- Holds a 300 mm welding wire spool beside a robot's turntable and guides the wire off it.
- Datum: middle one of three M8 threads, 62 mm apart in a level row, in an upright pad 164 mm wide. x forward, z up, y out from the pad.
- The spool's spindle bolts to a face at y 135, axis at x −8, z 194, with three M8 on a 44 mm circle, one straight below the axis.
- The spool's middle plane lies at about y 208. The wire leaves through an M16 guide in that plane, at about x −194, z 291, pointing up and back at 64°.
- A motor 130 mm square, centred at x 150, z 247, reaches out to y 100.
- Full spool with hub and spindle: 16.5 kg. It turns with the robot.
- Spatter; 400 a year.

The spindle's seat has to lie outside the motor's end, 135 mm from the pad, so the bracket steps outward. A foot lies on the pad, a level shelf runs out from it, and an upright plate carries the spindle. One blank of 5 mm S235, laser cut and bent, gives all three.

A fourth flat is bent outward from the plate's rear corner. It holds the wire guide in the spool's middle plane and square to the wire's path, so no separate arm is needed. The upright plate keeps 30 mm clear of the motor's end.

The shelf is 160 mm wide. At its root the spool's weight acts on a lever of about 0.21 m: 16.5 × 9.81 × 0.21 = 34 N·m. On a section of 160 × 5 mm that makes about 50 MPa at rest, well below the steel's 235 MPa yield, which leaves room for the robot's jerks.

CAD program (build123d, mm):

```python
"""Spool bracket, drawn from the side: x forward, y up, z toward the pad.

The spindle's face lies on z = 0, and the datum, the pad's middle thread, at (20, 258, 135).
"""

import math
from collections import namedtuple
from build123d import *

SHOULDER_AHEAD, SHOULDER_HIGH = 170, 505
CARRIER_SIDE = 95  # from the middle plane to the output faces of J2 and J3
DRAFT = 1.5
FLIP = Rot(180, 0, 0)
NEAR, FAR, AHEAD = Rot(90, 0, 0), Rot(-90, 0, 0), Location(Plane.YZ)  # z toward -y, +y and +x
SHOULDER = Pos(SHOULDER_AHEAD, 0, SHOULDER_HIGH)
ON_ARM = Pos(0, -CARRIER_SIDE, 0) * FAR
J2_UNIT = SHOULDER * ON_ARM
PITCH = {3: 0.5, 4: 0.7, 5: 0.8, 6: 1, 8: 1.25, 10: 1.5, 12: 1.75, 16: 2}
CLEAR = {3: 3.4, 4: 4.5, 5: 5.5, 6: 6.6, 8: 9, 10: 11, 12: 13.5, 16: 18}
Holes = namedtuple("Holes", "kind d depth places blind sink pitch", defaults=(False, None, None))


def polar(radius, angle):
    return radius * math.cos(math.radians(angle)), radius * math.sin(math.radians(angle))


def ring(pitch_circle, count, start=0):
    return [polar(pitch_circle / 2, start + k * 360 / count) for k in range(count)]


def corners(x, y):
    return [(x, y), (-x, y), (-x, -y), (x, -y)]


def spots(frame, points, z=0, flip=False):
    return [frame * Pos(x, y, z) * (FLIP if flip else Pos()) for x, y in points]


def tapped(d, depth, places, blind=True, pitch=None):
    return Holes("tap", d, depth, places, blind, None, pitch or PITCH[d])


def passing(d, depth, places, sink=None):
    return Holes("drill", CLEAR[d], depth, places, False, sink)


def reamed(d, depth, places, blind=True):
    return Holes("ream", d, depth, places, blind)


def core_hole(holes):
    """Diameter and depth of the drill that goes before a tap."""
    return round((holes.d - holes.pitch) * 10 + 0.1) / 10, holes.depth + 2 * holes.pitch


def outline(points):
    """A polygon; a third number rounds that corner or, if negative, chamfers it."""
    with BuildSketch() as sketch:
        Polygon(*[p[:2] for p in points], align=None)
        for x, y, size in [p for p in points if len(p) > 2 and p[2]]:
            corner = sketch.vertices().sort_by_distance((x, y, 0))[0]
            fillet(corner, size) if size > 0 else chamfer(corner, -size)
    return sketch.sketch


def oblong(x0, x1, y0, y1, radius=0):
    return outline([(x0, y0, radius), (x1, y0, radius), (x1, y1, radius), (x0, y1, radius)])


def revolved(profile, place=Pos()):
    """A profile of (radius, height), turned about the z of place."""
    with BuildPart() as body:
        revolve(Plane.XZ * outline(profile), Axis.Z)
    return place * body.part


def hole_shape(holes):
    r, depth = holes.d / 2, holes.depth
    over = holes.sink[1] if holes.sink else 0.5
    mouth = [(0, over), (holes.sink[0] / 2, over), (holes.sink[0] / 2, 0), (r, 0)] if holes.sink else [(0, over), (r, over)]
    if not holes.blind:
        return revolved([*mouth, (r, -depth - 0.5), (0, -depth - 0.5)])
    d, deep = core_hole(holes) if holes.kind == "tap" else (holes.d - 0.08, depth + 1)
    return revolved([*mouth, (r, -depth), (d / 2, -depth), (d / 2, -deep), (0, -deep - d / 2 * math.tan(math.radians(20)))])


def drill(*table):
    add([place * shape for holes in table for shape in [hole_shape(holes)] for place in holes.places], mode=Mode.SUBTRACT)


def bend(flat, a, b, angle, thickness, radius):
    """Bends the edge from a to b of a flat whose metal lies on its left. Gives the next flat: x along the edge, y away from it."""
    along = (Vector(*b) - Vector(*a))
    edge = flat * Pos((Vector(*a) + Vector(*b)) / 2) * Rot(0, 0, math.degrees(math.atan2(along.Y, along.X)) + 180)
    centre = thickness + radius if angle > 0 else -radius
    with BuildPart() as corner:
        revolve(Plane.XZ * oblong(-along.length / 2, along.length / 2, 0, thickness), Axis((0, 0, centre), (math.copysign(1, angle), 0, 0)), abs(angle))
    add(edge * corner.part)
    return edge * Pos(0, 0, centre) * Rot(angle, 0, 0) * Pos(0, 0, -centre)


DOWEL_D = 10
STOP_DOWEL_IN = 20
ARM_DOWEL_D = 8
PLUG_D = 10
PLUG_PITCH = 1
EYE_THREAD, EYE_SHANK = 10, 17  # DIN 580 M10
FITTING_D = 16
CAST_GROMMET = 32  # the hole for a split grommet in a cast wall; the leads pass through it with their plugs on
GLAND_HOLES = corners(20, 20)
HARNESS_SHELL = 40
END_SCREW = 6  # in the shafts that carry an input gear
Servo = namedtuple("Servo", "name side pilot pilot_high pitch_circle screw plate shaft shaft_length key stator brake encoder grams plug end_screw", defaults=(None, None))
SERVO_1500 = Servo("AC servo motor 1.5 kW, 6 N m, 3500 rpm at most, 220 V, flange 130", 130, 110, 5, 145, 8, 14, 22, 55, 6, 100, 35, 30, 8000, end_screw=(END_SCREW, 14))
SERVO_2600 = SERVO_1500._replace(name="AC servo motor 2.6 kW, 10 N m, 3500 rpm at most, 220 V, flange 130", stator=135, grams=11000)


def servo_holes(servo):
    return ring(servo.pitch_circle, 4, 45)


Cycloidal = namedtuple("Cycloidal", "name carrier pilot flange flange_from flange_to length pitch_circle bolts bolt motor seal grams dowel")
CLUSTER = [(62, -25.5), (62, -8.5), (62, 8.5), (62, 25.5), (44, 12), (44, -12)]
CLUSTER_ANGLES = (60, 180, 300)
SIZE_80 = Cycloidal("cycloidal reducer, two-stage, size 80, 121 to 1, 784 N m", 160, 190, 222, 30, 54, 84, 204,
                    [polar(r, a + turn) for turn in CLUSTER_ANGLES for r, a in CLUSTER], 10, 110, (40, 62, 7), 13100, [(62, 0)])
CASE_SCREWS = 16
RING_FACE = 7  # from the carrier's face to the face of the housing
MOTOR_WALL = 22


def stop_dowel_holes(places, d=DOWEL_D):
    return reamed(d, STOP_DOWEL_IN, places)


def case_holes(unit):
    return ring(unit.pitch_circle, CASE_SCREWS, 180 / CASE_SCREWS)


def motor_holes(frame, unit, servo, fill_angle=-15):
    """The threads for the motor, and for the plug through which the reducer is filled."""
    return [tapped(servo.screw, 1.75 * servo.screw, spots(frame, servo_holes(servo), unit.motor)),
            tapped(PLUG_D, MOTOR_WALL, spots(frame, [polar(servo.side / 2 + 14, fill_angle)], unit.motor), False, PLUG_PITCH)]


J1_MARK = Rot(0, 0, -50) * Pos(172, 0, 0)
J1_PIN = 5
OVERRUN = 2
ARM_STOP_SLANT = 25
ARM_STOP_SCREWS = [(1, -15), (1, 15)]
ARM_STOP_DOWEL = [(2, 0)]
J2_RANGE = (-85, 120)
J2_LUG = -36


def arm_stops(frame, radius, *lugs):
    """lugs: the angles at which the arm's lug stands at the ends of the range, each with the way in which it overruns."""
    return [frame * NEAR * Rot(0, 0, angle + way * (OVERRUN + ARM_STOP_SLANT)) * Pos(radius, 0, CARRIER_SIDE - RING_FACE) for angle, way in lugs]


def stop_holes(stops):
    return {"stop": tapped(10, 19, [p for stop in stops for p in spots(stop, ARM_STOP_SCREWS)]),
            "stop dowel": stop_dowel_holes([p for stop in stops for p in spots(stop, ARM_STOP_DOWEL)], ARM_DOWEL_D)}


DISC_LOW = 204
DISC_TOP = 228
DISC_FLOOR = 222
BODY_HALF = 112
BODY_WALL = 10
STEP_TOP = 451
SHOULDER_R = 130
TAB_HOLE = 8
J2_TAB = (10, SHOULDER_R + 7)
J2_STOP_R = 119
J2_STOPS = arm_stops(SHOULDER, J2_STOP_R, (90 + J2_LUG - J2_RANGE[0], 1), (90 + J2_LUG - J2_RANGE[1], -1))
OUTLET = [(-67, 250, 5), (34, 250, 5), (78, 292, 5), (12, 354, 5), (-67, 307, 5)]  # the harness leaves through this boss
OUTLET_FACE = 170
OUTLET_WALL = 14
OUTLET_HOLES = [(-58, 259), (30, 258), (67, 292), (11, 344), (-58, 302)]
_slant = math.degrees(math.atan2(OUTLET[3][1] - OUTLET[2][1], OUTLET[3][0] - OUTLET[2][0])) - 90
OUTLET_GLAND = NEAR * Pos((OUTLET[2][0] + OUTLET[3][0]) / 2, (OUTLET[2][1] + OUTLET[3][1]) / 2, BODY_HALF - 4) * Rot(0, 0, _slant) * Rot(0, 90 - DRAFT, 0) * Pos(-34, 0, 0)
HOOD_X = -153
HOOD_LOW = 230
HOOD_TOP = 306
HOOD = Pos(HOOD_X, 0, (HOOD_LOW + HOOD_TOP) / 2) * Rot(0, 0, 180) * AHEAD
HOOD_HOLES = [(-45, -8), (45, -8)]
J2_OUTLET = Pos(55, BODY_HALF, 335) * FAR  # leads of J2
GRIP, GRIP_FEET = Pos(-132, 0, DISC_FLOOR), [(19, -36), (19, 36)]  # clamp at the top of the harness's loop
DOG_SCREWS = [(177, -20), (177, 20)]
DOG_DOWELS = [(174, -40), (174, 40)]
DOG_PAD = DISC_TOP + 1
DOG_DOWEL_UNDER = 0.02  # the dog's dowels stand in through holes and hang by their fit alone: these take an undersize dowel reamer
EYE_PLACES = spots(Pos(), [(1, -92), (1, 92)], STEP_TOP + 1)  # two legs of the sling; the third goes through the hole in the elbow's gusset, over the centre of gravity
SPOOL_PAD, SPOOL_PAD_Y = (-62, 102, 240, 286), BODY_HALF + 3
SPOOL_HOLES = [(x, 258) for x in (-42, 20, 82)]
TURNTABLE_HOLES = {
    "J1 case": tapped(8, DISC_FLOOR - DISC_LOW + 3, spots(Pos(), case_holes(SIZE_80), DISC_LOW, True)),
    "J2 case": tapped(8, 18, spots(J2_UNIT, case_holes(SIZE_80), SIZE_80.flange_to, True)),
    "J2 motor": motor_holes(J2_UNIT, SIZE_80, SERVO_2600)[0],
    "J2 fill": motor_holes(J2_UNIT, SIZE_80, SERVO_2600)[1],
    **stop_holes(J2_STOPS),
    "clamp": tapped(5, 9, spots(GRIP, GRIP_FEET)),
    "plate": tapped(5, 10, spots(NEAR, OUTLET_HOLES, OUTLET_FACE)),
    "spool": tapped(8, 13, spots(NEAR, SPOOL_HOLES, -SPOOL_PAD_Y, True), False),
    "mark": reamed(TAB_HOLE, 16, spots(SHOULDER * NEAR, [J2_TAB], 8), False),
    "J1 mark": reamed(J1_PIN, DOG_PAD - DISC_LOW, [J1_MARK * Pos(0, 0, DISC_LOW) * FLIP], False),
    "gland": tapped(5, OUTLET_WALL + 1, spots(OUTLET_GLAND, GLAND_HOLES), False),
    "outlet": Holes("drill", HARNESS_SHELL, OUTLET_WALL + 2, [OUTLET_GLAND]),
    "leads": Holes("drill", CAST_GROMMET, BODY_WALL, [J2_OUTLET]),
    "hood": tapped(5, 16, spots(HOOD, HOOD_HOLES), False),
    "dog": tapped(10, DOG_PAD - DISC_LOW, spots(Pos(), DOG_SCREWS, DOG_PAD), False),
    "dog dowels": reamed(DOWEL_D - DOG_DOWEL_UNDER, DOG_PAD - DISC_LOW, spots(Pos(), DOG_DOWELS, DOG_PAD), False),
    "eyes": tapped(EYE_THREAD, EYE_SHANK + 2, EYE_PLACES),
}
SPOOL_X, SPOOL_Z, SPOOL_Y, SPOOL_T = 12, 452, 250, 5
BRACKET_KNEE = 310
GUIDE_EDGE = (-138, 556), (-202, 525)
SPOOL_PLATE = [(SPOOL_PAD[0] + 2, BRACKET_KNEE), (SPOOL_PAD[1] - 2, BRACKET_KNEE), (SPOOL_PAD[1] - 2, 340, 10), (66, 498, 20), (-102, 498, 10), *GUIDE_EDGE,
               (-120, 410, 8), (SPOOL_PAD[0] + 2, 410, 8)]
SPOOL_BRACKET = Pos(0, SPOOL_Y, 0) * NEAR
GUIDE_OUT = 68
_along = Vector(*GUIDE_EDGE[1]) - Vector(*GUIDE_EDGE[0])
WIRE_GUIDE = Pos((Vector(*GUIDE_EDGE[0]) + Vector(*GUIDE_EDGE[1])) / 2) * Rot(0, 0, math.degrees(math.atan2(_along.Y, _along.X)) + 180) * Pos(0, 2 * SPOOL_T, -SPOOL_T - GUIDE_OUT) * FAR
SPINDLE_COLLAR = 14
SPINDLE_LENGTH = 116
SPINDLE = Pos(SPOOL_X, SPOOL_Y, SPOOL_Z) * FAR
SPINDLE_BOLTS = ring(44, 3, 90)
SPINDLE_HOLES = [tapped(8, SPINDLE_COLLAR, spots(Pos(), SPINDLE_BOLTS, 0, True), False), tapped(8, 24, spots(Pos(), [(0, 0)], SPINDLE_LENGTH))]

t, half = SPOOL_T, (SPOOL_PAD[1] - SPOOL_PAD[0]) / 2 - 2
reach = SPOOL_Y - SPOOL_PAD_Y - 4 * t
with BuildPart() as bracket:
    extrude(outline(SPOOL_PLATE), t)
    shelf = bend(Pos(), SPOOL_PLATE[0], SPOOL_PLATE[1], 90, t, t)
    extrude(shelf * oblong(-half, half, 0, reach), t)
    foot = bend(shelf, (half, reach), (-half, reach), -90, t, t)
    drop = BRACKET_KNEE - 3 * t - SPOOL_PAD[2]
    extrude(foot * outline([(-half, 0), (half, 0), (half, drop, 8), (-half, drop, 8)]), t)
    tab, wide = bend(Pos(), *GUIDE_EDGE, -90, t, t), _along.length / 2
    extrude(tab * outline([(-wide, 0), (wide, 0), (wide, GUIDE_OUT + 22, 12), (-wide, GUIDE_OUT + 22, 12)]), t)
    drill(passing(8, t, [SPOOL_BRACKET.inverse() * p * Pos(0, 0, t) for p in TURNTABLE_HOLES["spool"].places]),
          passing(8, t, [SPOOL_BRACKET.inverse() * SPINDLE * p * Pos(0, 0, t) for p in SPINDLE_HOLES[0].places]),
          Holes("drill", FITTING_D + 0.3, t, [WIRE_GUIDE]))

result = bracket.part
```
